Each track wheel of a mower turns on two sealed 6204 bearings, clamped on an M20 through bolt. A spacer between them must carry the clamp, so that the balls do not.

1. The facing ends of the two inner rings stand 60 mm apart. Each ring is 20 mm in the bore and 28.6 mm outside, and only the ring may be touched.
2. The wheel's hub turns round the spacer; its bore there is 40 mm.
3. The nut's clamp is about 30 kN.
4. The wheel is handled as a finished unit before the bolt goes in. The bolt, with a 0.5 mm chamfer, must then find its way through without tools.
5. 2,400 a year; sealed from mud, but damp.

The clamp runs from ring to ring, so length and square ends matter most. I turn the spacer from free-cutting 11SMnPb30 bar, which suits 2,400 a year, and plate it with zinc.

It is 60 mm long and 30 mm across, with a 20.5 mm bore. The ends narrow to 27 mm, so they meet the inner rings and stay off the seals. Outside the lead-in the end face has about 209 mm², so 30 kN gives 143 MPa.

Before the bolt is in, nothing else would hold the spacer up. A collar in the middle, 39 mm across, lets it drop only 0.5 mm in the 40 mm hub bore. The bore's 0.5 mm lead-in and the bolt's chamfer take up that offset. Once bolted, the collar runs clear of the hub. It slopes down to the body at 45°.

CAD program (build123d, mm):

```python
"""Bearing spacer."""

import math
from functools import cache
from build123d import *

WHEEL_BORE = 40
SPACER_D = 30
SPACER_BORE = 20.5
BEARING_Y = 30
SPACER_NOSE_D = 27
SPACER_SAG = 0.5


def corner_edges(points, closed=True):
    """Lines and arcs through points (x, y), or (x, y, radius) at a rounded corner."""
    spots, runs = [Vector(*p[:2]) for p in points], []
    for k, p in enumerate(points):
        here = spots[k]
        if len(p) < 3 or not p[2]:
            runs.append((here, None, here))
            continue
        u, v = (spots[k - 1] - here).normalized(), (spots[(k + 1) % len(spots)] - here).normalized()
        half = math.radians(u.get_angle(v)) / 2
        back = p[2] / math.tan(half)
        runs.append((here + u * back, here + (u + v).normalized() * (p[2] / math.sin(half) - p[2]), here + v * back))
    edges = []
    for k, (start, middle, end) in enumerate(runs):
        if middle is not None:
            edges.append(Edge.make_three_point_arc(start, middle, end))
        onward = runs[(k + 1) % len(runs)][0]
        if (closed or k < len(runs) - 1) and (onward - end).length > 1e-6:
            edges.append(Edge.make_line(end, onward))
    return edges


def upward(edges):
    face = Face(Wire(edges))
    return face if face.normal_at().Z > 0 else -face


def outline(*points):
    """A flat outline with sharp or rounded corners."""
    return upward(corner_edges(points))


def turned(*profile):
    """A solid of revolution about z from points (radius, z)."""
    with BuildPart() as solid:
        with BuildSketch(Plane.XZ):
            add(outline(*profile))
        revolve(axis=Axis.Z)
    return solid.part


def bored(d, low, high):
    """Profile points of a bore with a lead-in at each end, from the top down."""
    return [(d / 2 + 0.5, high), (d / 2, high - 0.5), (d / 2, low + 0.5), (d / 2 + 0.5, low)]


@cache
def make_bearing_spacer():
    """Its collar keeps it in line with the bearings until the bolt is through."""
    nose, r, collar = SPACER_NOSE_D / 2, SPACER_D / 2, WHEEL_BORE / 2 - SPACER_SAG
    half = [(collar, 5), (r, 5 + collar - r), (r, BEARING_Y - r + nose), (nose, BEARING_Y)]
    return turned(*[(x, -z) for x, z in half[::-1]], *half, *bored(SPACER_BORE, -BEARING_Y, BEARING_Y))


result = make_bearing_spacer()
```
